On four arms of a crop-spraying drone, an 8 mm polyurethane hose runs along the underside of a round carbon tube, 40 mm in diameter, and something must carry it there with its centre 34 mm below the tube's axis. The piece goes on over the tube's free end before the motor is fitted, must stay where it is put under vibration and propeller wash, and has to let the hose slip lengthwise when the arm folds; it lives outdoors in sun and pesticide mist, carries only the hose's own weight, and 12,000 are used each year.

The load is tiny, so the band can hold itself by stretch and needs no screw or hole in the carbon tube. EPDM rubber stands sun and water-based sprays, and pressing it in a simple two-part mould suits a flat shape like this.

The large ring is moulded at 38 mm, so it is stretched 5 % on the 40 mm tube and grips without adhesive. Its wall is 2.8 mm. The small ring has an 8.4 mm bore, 0.4 mm over the hose, so the hose slides as the arm folds. Its wall is 2 mm.

A web 4 mm wide joins the two rings and sets the drop. On the tube the stretched ring carries the web about 0.9 mm outward, so with a drop of 34 mm in the mould the hose would sit 34.9 mm below the tube's axis. The band is therefore moulded with a drop of 33.1 mm, which becomes 34 mm on the tube. The whole band is 6 mm long along the tube, with the same section all the way, so the mould parts at mid-width and needs no cores from the side.

CAD program (CadQuery, mm):

```python
"""Outer hose band, as moulded. The tube's axis is z, and +x points down, toward the hose."""

import cadquery as cq

TUBE_D = 40  # standard arm tube
BAND_W = 6
HOSE_D = 8
HOSE_DROP = 33.1  # in the mould; the ring's stretch on the tube adds 0.9

seat = cq.Workplane("XY").circle(0.95 * TUBE_D / 2).extrude(BAND_W)
outside = cq.Workplane("XY").circle((TUBE_D + 3.6) / 2).extrude(BAND_W)

band = (
    outside
    .union(cq.Workplane("XY").center(HOSE_DROP, 0).circle(HOSE_D / 2 + 2.2).extrude(BAND_W))
    .union(cq.Workplane("XY").center(HOSE_DROP - 8, 0).rect(12, 4).extrude(BAND_W))
    .cut(seat)
    .cut(cq.Workplane("XY").center(HOSE_DROP, 0).circle(HOSE_D / 2 + 0.2).extrude(BAND_W))
)

result = band
```
